A stiffener runs across the inside of a guitar's top, under the end of the fingerboard, 80 mm from the neck end of the body. One goes in each of 6,000 guitars a year.

Datum: centre line, on the top's inner face; mm.
- Its whole length is glued to the top, which is 3 thick.
- At each end it enters a notch in the lining, 11 wide and 4 deep. The lining's inner face is 137.8 from the centre line, and the notch ends at the side wall, at 143.8. The wall slants there by about 1 over the notch's width.
- A 2.5 mm wood screw from the pickguard enters it by 5, at 44 to the treble side.
- The strings tilt the neck and press the fingerboard's end down: 120 N at mid-span, for years.
- It should add little mass.

Spruce gives the most stiffness for its weight, with the grain along the brace. The strip is sawn and routed to 10 x 19 mm. Height is the cheap way to stiffness, since it counts to the third power. The lower edges are bevelled 3 mm, where wood adds weight but no glue area.

The ends drop to 4 mm to fit the notches, and leave 0.5 mm of play at each side and end. They are cut to the wall's slant, which makes the brace about 287 mm long. A 36 mm curve leads from each thin end to the full height, so there is no sharp step to split from.

Stress peaks on that curve. With 60 N at each lining, 60 x 15.5 mm over a 10 x 5 mm section gives about 22 MPa, before any help from the top.

A 1.8 mm pilot hole, 6 deep, takes the pickguard screw.

The part in FreeCAD (millimetres):

```python
"""Top brace 1. A brace for the station y, hanging from its glued face."""

import math
import FreeCAD as App
import Part
from FreeCAD import Vector

BODY_L = 480
RIM = [(65, 0, 250), (195, 36, 120), (190, 183, 195), (113, 317, 50), (141, 374, 95), (160, 460, 68), (63, BODY_L, 260)]  # x, y, radius
SIDE_T = 2.5
VENEER_T = 1.5
PLIES = 4
LINING_T = PLIES * VENEER_T
BRACE_W, BRACE_H, BRACE_BEVEL = 10, 19, 3
BRACE_END_H, SCALLOP_L, LET_IN_PLAY, BRACE_PILOT_L = 4, 36, 0.5, 6
TOP_BRACES = (400, 268, 215, 181, 136)
GUARD_SCREWS = [(44, TOP_BRACES[0]), (47, TOP_BRACES[2]), (121, TOP_BRACES[2])]
GUARD_SCREW = (2.5, 10)
PILOT = {2: 1.4, 2.2: 1.6, 2.5: 1.8, 2.9: 2.1}
SIDES = (-1, 1)


def both_sides(points):
    return [*points, *((-x, y) for x, y in reversed(points))]


def brace_half(y):
    """How far a brace reaches from the centre line at y, within the round of the rim's upper corner."""
    before, corner, after = [Vector(c[0], c[1], 0) for c in RIM[4:7]]
    radius = RIM[5][2]
    u, v = (before - corner).normalize(), (after - corner).normalize()
    centre = corner + (u + v) * (radius / u.cross(v).Length)
    return centre.x + math.sqrt((radius - SIDE_T) ** 2 - (y - centre.y) ** 2) - LET_IN_PLAY


def scallop(y, side, height):
    """The cutter that lowers one end of the brace at y."""
    flat = side * (brace_half(y) - LINING_T - BRACE_W / 2)
    end = flat + side * 3 * LINING_T
    drop = height + 1 - BRACE_END_H
    radius = (SCALLOP_L**2 + drop**2) / (2 * drop)
    half_angle = math.atan2(drop, SCALLOP_L)

    p1 = Vector(end, -BRACE_W, -BRACE_END_H)
    p2 = Vector(flat, -BRACE_W, -BRACE_END_H)
    middle = p2 + Vector(-side * radius * math.sin(half_angle), 0, -radius * (1 - math.cos(half_angle)))
    p3 = Vector(flat - side * SCALLOP_L, -BRACE_W, -height - 1)
    p4 = Vector(end, -BRACE_W, -height - 1)
    wire = Part.Wire([
        Part.LineSegment(p1, p2).toShape(),
        Part.Arc(p2, middle, p3).toShape(),
        Part.LineSegment(p3, p4).toShape(),
        Part.LineSegment(p4, p1).toShape(),
    ])
    return Part.Face(wire).extrude(Vector(0, 2 * BRACE_W, 0))


y = TOP_BRACES[0]
screws = GUARD_SCREWS
height = BRACE_H

outline = both_sides([(brace_half(y + s * BRACE_W / 2), s * BRACE_W / 2) for s in SIDES])
points = [Vector(px, py, 0) for px, py in outline]
part = Part.Face(Part.makePolygon(points + points[:1])).extrude(Vector(0, 0, -height))
long_edges = [
    e for e in part.Edges
    if abs(e.CenterOfMass.z + height) < 1e-4 and abs(abs(e.CenterOfMass.y) - BRACE_W / 2) < 1e-4
]
part = part.makeChamfer(BRACE_BEVEL, long_edges)
for side in SIDES:
    part = part.cut(scallop(y, side, height))

for x, at in screws:
    if at == y:
        part = part.cut(
            Part.makeCylinder(PILOT[GUARD_SCREW[0]] / 2, BRACE_PILOT_L, Vector(x, 0, 0), Vector(0, 0, -1))
        )

result = part
Part.show(result)
```
